We need the clockwise propeller (seen from above) for a 60 g quadcopter with guarded rotors. Two go on each aircraft, so 400,000 a year.

Take the hub's underside as zero height. The plain motor shaft is 0.8 mm in diameter and ends 3.8 mm above zero. The motor's cap lies 3.7 mm below. At blade height the guard's closest points are 24.3 mm from the axis. Guard ribs pass overhead, their undersides falling from 11.5 mm at radius 9.5 to 3.4 mm at radius 24. The middle is open above, 17 mm wide.

Each propeller lifts 15 g in a hover, where the motor gives 0.7 mN m at 30,500 rpm, and up to 25 g at 1.2 mN m and 40,000 rpm. It will hit furniture, and it must go on without fasteners.

Knocks and thin blades point to moulded nylon, PA6, which bends where a stiffer plastic would chip. Two blades span 43 mm and leave 2.8 mm to the guard.

The pitch angle falls from 36 degrees at the root to 13 at the tip, because the tip meets the air faster. The cambered blades thin from 1 mm to 0.6 mm, with 0.3 mm edges, about as thin as nylon fills.

At 40,000 rpm (4,189 rad/s) a 0.07 g blade centred 11 mm out pulls with about 14 N. Over 3 mm² at the hub that is under 5 MPa, far below nylon's strength.

The bore is 0.76 mm, a press fit with 3.5 mm of full grip. It must hold 1.2 mN m / 0.4 mm = 3 N at the shaft's surface. Nylon relaxes, so the grip needs testing after storage. The hub is hollow round a 2.6 mm boss, which keeps its walls near the blades' thickness.

The part in build123d (millimetres):

```python
"""Propeller A."""

import math
from build123d import *

DRAFT = 1
MOTOR_TOP_Z = 23
SHAFT_OUT = 8.3
PROP_Z = 27.5
HUB_D, HUB_H, HUB_TOP_H, HUB_TOP_D = 6.8, 4, 6.1, 2.4
HUB_BOSS_D, PROP_BORE_D = 2.6, 0.76  # pressed on the 0.8 mm shaft
BLADE = [  # radius, leading edge, trailing edge, pitch angle, thickness; the tips are as thin as nylon fills
    (2.9, 1.4, -1.5, 36, 1), (6, 1.9, -3.2, 31, 0.8), (10, 2.2, -5.3, 24, 0.7), (14, 2.2, -3.9, 19, 0.65),
    (18, 2, -2.1, 16, 0.65), (20.6, 1.6, -1.2, 14, 0.6), (21.5, 0.9, -0.5, 13, 0.6)]
BLADE_Z, BLADE_CAMBER, BLADE_EDGE = 2.4, 0.06, 0.3
AEROFOIL = {0: 0, 0.15: 0.6, 0.4: 0.95, 0.65: 1, 0.9: 0.8, 1: 0}  # along the chord from the trailing edge: share of the swell between the edges


def lean(height, angle=DRAFT):
    return height * math.tan(math.radians(angle))


def turned(points, arc=360):
    """A polygon of (radius, z), turned about z."""
    with BuildPart() as ring:
        with BuildSketch(Plane.XZ):
            with BuildLine():
                Polyline(*points, close=True)
            make_face()
        revolve(axis=Axis.Z, revolution_arc=arc)
    return ring.part


def blade_line(row, hand):
    """Points (y, z) along the blade's camber line, from the trailing to the leading edge."""
    _, lead, trail, pitch, _ = row
    return [(hand * y, BLADE_Z + lean(y, pitch) + 4 * BLADE_CAMBER * (lead - trail) * s * (1 - s)) for s in AEROFOIL for y in [trail + (lead - trail) * s]]


hand = -1

with BuildPart() as blade:
    for row in BLADE:
        halves = [(BLADE_EDGE + (row[4] - BLADE_EDGE) * share) / 2 / math.cos(math.radians(row[3])) for share in AEROFOIL.values()]
        top, under = ([(y, z + side * half) for (y, z), half in zip(blade_line(row, hand), halves)] for side in (1, -1))
        with BuildSketch(Plane.YZ.offset(row[0])):
            with BuildLine():
                Spline(*top)
                Line(top[-1], under[-1])
                Spline(*under[::-1])
                Line(under[0], top[0])
            make_face()
    loft()
radius, bore_top = HUB_D / 2, MOTOR_TOP_Z + SHAFT_OUT - PROP_Z
with BuildPart() as prop:
    with BuildSketch(Plane.XZ):
        with BuildLine():
            Polyline((0, HUB_TOP_H), (0, 0), (radius - 0.03, 0), (radius, BLADE_Z), (radius - 0.02, HUB_H))
            SagittaArc((radius - 0.02, HUB_H), (HUB_TOP_D / 2, HUB_TOP_H), -0.35)
            Line((HUB_TOP_D / 2, HUB_TOP_H), (0, HUB_TOP_H))
        make_face()
    revolve(axis=Axis.Z)
    with PolarLocations(0, 2):
        add(blade.part)
    add(turned([(HUB_BOSS_D / 2 - 0.05, 0), (radius - 0.85, 0), (radius - 0.95, HUB_H), (HUB_BOSS_D / 2 + 0.05, HUB_H + 0.9)]), mode=Mode.SUBTRACT)
    add(turned([(0, 0), (PROP_BORE_D / 2 + 0.3, 0), (PROP_BORE_D / 2, 0.3), (PROP_BORE_D / 2, bore_top), (0, bore_top)]), mode=Mode.SUBTRACT)

result = prop.part
```
